Rear half of the outer skin of a disinfection robot's tower, seen by the public. Heights are from the floor; y is rearward of the tower's middle.
- Plan: 400 × 440 mm, corners cut 75 mm; the front half meets it at mid-side.
- Starts at 283 mm, above a skirt. A console cap laps over it from 880 mm; it may reach 930 mm.
- Frame rims behind it take M4 screws: sides at 293 mm (y 16 and 110) and 668 mm (y 16); rear corners at 668 mm.
- Console screws, M4, at 896 mm: sides y 90, rear ±95 mm.
- Door 201 × 570 mm, middle at 583.5 mm, about 1.5 kg, hinges 440 mm apart.
- One rear corner: air inlet, 59 mm, at 828 mm, filter on a 71.5 mm square. The other: 50 mm speaker at 760 mm, studs on a 50 mm square.
- Wiped with disinfectant. 200 a year.

A large visible panel with flat faces suits folded sheet: 1.21 mm steel, laser cut, brushed, bent and powder coated white. One blank about 750 mm wide takes four bends of 45° and forms rear, both corners and both half sides, so there is no seam but the one at mid-side, 1.5 mm wide.

It runs from 283 to 912 mm, which puts 32 mm under the console. The door's opening is 204 × 573 mm, a gap of 1.5 mm all round. That leaves only 23 mm of skin beside it, so the hinge holes are placed for a backing plate behind.

The holes for the screws into the frame are 5.5 mm for M4, to take up the scatter of folding. The four holes at 896 mm are 6 mm, for rivet nuts, because no frame stands behind the skin there. The speaker gets 18 holes of 3.5 mm, too small for a finger. The outline, the door's opening, the inlet and the grille are broken 0.3 mm, since hands meet them.

The part in CadQuery (millimetres):

```python
"""Rear shell. With the door's opening, the blower's air inlet and the speaker's grille"""

import math
import cadquery as cq

WIDTH, DEPTH, FACET = 400, 440, 75
SKIN, SKIN_R = 1.21, 1.6  # 18 gauge steel, and its inside bend radius
EDGE_BREAK = 0.3  # on the cut edges that a hand can meet
SIDE_SEAM = 1.5
FRONT, FRONT_RIGHT, RIGHT, REAR_RIGHT, REAR, REAR_LEFT, LEFT, FRONT_LEFT = range(8)
WAIST_Z = 283
SHELL_TOP = 912
SHELF_TOP = 682
DOOR = (201, 570)
DOOR_Z = 583.5
DOOR_GAP = 1.5
HINGE_PITCH = 440
HINGE_STUDS = (24, 22)
HINGE_X = (DOOR[0] + DOOR_GAP) / 2
SPEAKER_Z = 760
SPEAKER_STUDS = 50
GRILLE_D = 3.5
SHELL_SCREW_Z = 293
SHELF_SCREW_Z = 668
CONSOLE_SCREW_Z = 896
REAR_SHELL_SCREWS = [(wall, way * u, z) for wall, way in ((RIGHT, 1), (LEFT, -1)) for u, z in ((110, SHELL_SCREW_Z), (16, SHELL_SCREW_Z), (16, SHELF_SCREW_Z))]
REAR_SHELL_SCREWS += [(wall, 0, SHELF_SCREW_Z) for wall in (REAR_RIGHT, REAR_LEFT)]
REAR_CONSOLE_SCREWS = [(wall, u, CONSOLE_SCREW_Z) for wall, u in ((RIGHT, 90), (LEFT, -90), (REAR, -95), (REAR, 95))]
BLOWER_Z = 122
INTAKE_Z = SHELF_TOP + BLOWER_Z + 24  # level with the blower's axis
FILTER_SCREWS = 71.5
DUCT_D = 63
DUCT_WALL = 2
CLEAR = {3: 3.4, 4: 4.5, 5: 5.5, 6: 6.6}  # ISO 273 clearance holes
SHELL_NUT_D = 6
REACH = 8


def plan(inset):
    """The eight corners of the tower's plan; wall k runs from corner k to corner k + 1."""
    w, d, c = WIDTH / 2 - inset, DEPTH / 2 - inset, FACET - inset * (2 - math.sqrt(2))
    return [(c - w, -d), (w - c, -d), (w, c - d), (w, d - c), (w - c, d), (c - w, d), (-w, d - c), (-w, c - d)]


def on_wall(wall, along, z):
    """A workplane on a wall, with x along it, y up and z outward."""
    a, b = (cq.Vector(*plan(0)[k % 8], z) for k in (wall, wall + 1))
    way = (b - a).normalized()
    return cq.Workplane(cq.Plane((a + b) * 0.5 + way * along, way, way.cross(cq.Vector(0, 0, 1))))


def half_tower(inset, bend_r):
    """The rear half of the tower as a solid block, with rounded bends."""
    corners = plan(inset)[REAR_RIGHT:LEFT + 1]
    ends = [(corners[-1][0], SIDE_SEAM / 2), (corners[0][0], SIDE_SEAM / 2)]
    return (
        cq.Workplane("XY", origin=(0, 0, WAIST_Z))
        .polyline(corners + ends)
        .close()
        .extrude(SHELL_TOP - WAIST_Z)
        .edges("|Z and (not <Y)")
        .fillet(bend_r)
    )


def is_cut_edge(edge):
    """Long edges of the outline and openings, but not the lines where the bends begin."""
    full_height = edge.Length() > SHELL_TOP - WAIST_Z - 1
    return edge.Length() > 4 * SKIN and not (full_height and edge.Center().y > SIDE_SEAM)


shell = half_tower(0, SKIN_R + SKIN).cut(half_tower(SKIN, SKIN_R))

# Door, air inlet and grille
door = (
    on_wall(REAR, 0, DOOR_Z)
    .box(DOOR[0] + 2 * DOOR_GAP, DOOR[1] + 2 * DOOR_GAP, 2 * REACH)
    .edges("|Y")
    .fillet(2)
)
shell = shell.cut(door)
shell = shell.cut(on_wall(REAR_RIGHT, 0, INTAKE_Z).cylinder(2 * REACH, DUCT_D / 2 - DUCT_WALL))
for radius, count in ((7, 6), (16, 12)):
    shell = shell.cut(
        on_wall(REAR_LEFT, 0, SPEAKER_Z)
        .polarArray(radius, 0, 360, count)
        .cylinder(2 * REACH, GRILLE_D / 2)
    )

shell = shell.edges().filter(is_cut_edge).chamfer(EDGE_BREAK)

# Screw and stud holes; these are covered by what goes through them
shell = shell.cut(
    on_wall(REAR_RIGHT, 0, INTAKE_Z)
    .rarray(FILTER_SCREWS, FILTER_SCREWS, 2, 2)
    .cylinder(2 * REACH, CLEAR[4] / 2)
)
shell = shell.cut(
    on_wall(REAR_LEFT, 0, SPEAKER_Z)
    .rarray(SPEAKER_STUDS, SPEAKER_STUDS, 2, 2)
    .cylinder(2 * REACH, 3 / 2)
)
shell = shell.cut(
    on_wall(REAR, -HINGE_X - HINGE_STUDS[0] / 2, DOOR_Z)
    .pushPoints([(0, k * HINGE_PITCH / 2 + j * HINGE_STUDS[1] / 2) for k in (-1, 1) for j in (-1, 1)])
    .cylinder(2 * REACH, CLEAR[4] / 2)
)
for screws, d in ((REAR_SHELL_SCREWS, CLEAR[5]), (REAR_CONSOLE_SCREWS, SHELL_NUT_D)):
    for screw in screws:
        shell = shell.cut(on_wall(*screw).cylinder(2 * REACH, d / 2))

result = shell
```
